Light dust must be wiped from a hardened 6 mm guide rod, and a film of oil left on it, just before a track roller passes. The wiper rides in a slot of the moving carriage. From the rod's axis, the slot's flat back is 12 mm away sideways, its ceiling 5.5 mm up and its open mouth 7.5 mm down; it is 5 mm wide along the rod. The lips that hold the rod in its profile reach 1.5 mm past the axis toward the slot, and must not be rubbed. It should go in by hand without fasteners and be cheap to replace. Four serve each carriage, 3,200 a year in all.

Wiping and oiling in one piece is what felt does: it soaks up oil and gives it off where it touches. At this shape a steel-rule die cuts it from 5 mm strip in one stroke, and the strip's thickness fills the slot's width.

The pad is 10.2 x 11 mm. It begins 1.8 mm from the rod's axis, 0.3 mm clear of the lips, and ends at the slot's flat back. Its height reaches the ceiling and stops 2 mm short of the mouth.

The side toward the rod has a hollow of 2.8 mm radius about the rod's axis. As the rod's radius is 3 mm, the felt is squeezed by 0.2 mm, enough to keep it in touch without much drag. The same squeeze traps it between rod and back wall, so it needs no screw or glue. The corners are rounded by 0.5 mm.

The part in build123d (millimetres):

```python
"""Felt."""

from build123d import *

ROD_D, ROD_Y, ROD_Z = 6, 17, 11.5
FELT_T = 5
FELT_Y = (18.8, 29)
FELT_Z = (6, 17)
FELT_SQUEEZE = 0.2


def band(x0, x1, y0, y1, radius=0, mode=Mode.ADD):
    with Locations(((x0 + x1) / 2, (y0 + y1) / 2)):
        if radius:
            RectangleRounded(abs(x1 - x0), abs(y1 - y0), radius, mode=mode)
        else:
            Rectangle(abs(x1 - x0), abs(y1 - y0), mode=mode)


def felt_outline():
    """The rod's axis is at the origin."""
    with BuildSketch() as outline:
        band(FELT_Y[0] - ROD_Y, FELT_Y[1] - ROD_Y, FELT_Z[0] - ROD_Z, FELT_Z[1] - ROD_Z, 0.5)
        Circle(ROD_D / 2 - FELT_SQUEEZE, mode=Mode.SUBTRACT)
    return outline.sketch


outline = felt_outline()
with BuildPart() as part:
    extrude(outline, amount=FELT_T)

result = part.part
```
